Design the spring that drives a clockwork metronome. It is wound from the middle by a key and turns the cup that surrounds it.

- Cup: 30.4 mm inside diameter, 5.4 mm between floor and lid. Its wall is 1.5 mm thick, with a slot about 1.7 mm wide whose edge is fully rounded.
- Core: 13 mm in diameter, with a slot 1.6 mm wide and 2 mm deep; its edge is rounded to 0.75 mm.
- At least 9 usable turns.
- Torque: no less than 13 N mm on the last turn, or the metronome stops; no more than 30 N mm when wound.
- A child may force the key to 300 N mm at the end. Neither end may let go, nor may the inner end unhook when the spring is run down.
- Indoor use, lightly oiled; 50,000 a year.

Turns come from thin strip that fills about half the space between core and cup. I choose tempered spring steel, 0.15 × 5 mm and 2.15 m long. It makes 36.9 coils closed on the core and 25.8 against the wall, so 11 turns are usable. The 5 mm width leaves 0.4 mm under the lid.

Over those turns the torque changes by 200,000 × (5 × 0.15³/12) / 2,150 × 2π × 11 = 9 N mm. The strip is pre-coiled to give an estimated 24 N mm wound and 15 run down, still to be tested. At 24 N mm the stress is 24/(5 × 0.15²/6) = 1,280 MPa.

Both ends are bent into hooks of 0.75 mm inside radius, five times the thickness. The inner one turns 90 degrees into the core. The eye is coiled smaller than the core, so it grips when run down. The outer hook turns 135 degrees round the slot's edge and can swivel there. Forced, the strip pulls on it at a tangent from the closed coils, whose radius is 6.5 + 36.9 × 0.15 = 12 mm. So it must hold 300/12 = 25 N, which is to be tested.

The part in CadQuery (millimetres):

```python
"""Mainspring. Drawn half wound. Its eye is coiled smaller than the core and grips it; the outer hook has room to swivel on the cup's wall"""

import math
import cadquery as cq

CUP_IN = 15.2
CUP_OUT = 16.7
STRIP_T, STRIP_W, HALF_COILS = 0.15, 5, 63  # 11 turns, from 24 down to 15 N mm
HOOK_R = (CUP_OUT - CUP_IN + STRIP_T) / 2
HOOK_TURN = 135
HOOK_LEG = 1.2
CORE_R = 6.5
COIL_RADII = [CORE_R + STRIP_T / 2 + (CUP_IN - CORE_R - STRIP_T) * k / (HALF_COILS - 1) for k in range(HALF_COILS)]

# Arcs of the strip's centre line, from the eye outwards: centre x, radius, start angle, end angle
arcs = [(COIL_RADII[0] - HOOK_R, HOOK_R, -90, 0)]
for k, r in enumerate(COIL_RADII):
    arcs.append(((k % 2) * (COIL_RADII[1] - COIL_RADII[0]), r, 180 * (k % 2), 180 * (k % 2) + 180))
arcs.append((-COIL_RADII[-1] - HOOK_R, HOOK_R, 0, -HOOK_TURN))


def arc_points(arc, offset):
    """Start, middle and end of an arc, moved towards the outside of the coils by offset"""
    x, r, start, end = arc
    r += offset if end > start else -offset
    angles = [math.radians(a) for a in (start, (start + end) / 2, end)]
    return [(x + r * math.cos(a), r * math.sin(a)) for a in angles]


def leg_end(point, direction):
    a = math.radians(direction)
    return (point[0] + HOOK_LEG * math.cos(a), point[1] + HOOK_LEG * math.sin(a))


outside = [arc_points(arc, STRIP_T / 2) for arc in arcs]
inside = [arc_points(arc, -STRIP_T / 2) for arc in arcs]

# Out along one side of the strip and back along the other
outline = cq.Workplane("XY").moveTo(*leg_end(outside[0][0], 180)).lineTo(*outside[0][0])
for start, middle, end in outside:
    outline = outline.threePointArc(middle, end)
outline = (
    outline.lineTo(*leg_end(outside[-1][2], -HOOK_TURN - 90))
    .lineTo(*leg_end(inside[-1][2], -HOOK_TURN - 90))
    .lineTo(*inside[-1][2])
)
for start, middle, end in reversed(inside):
    outline = outline.threePointArc(middle, start)
outline = outline.lineTo(*leg_end(inside[0][0], 180)).close()

result = outline.extrude(STRIP_W)
```
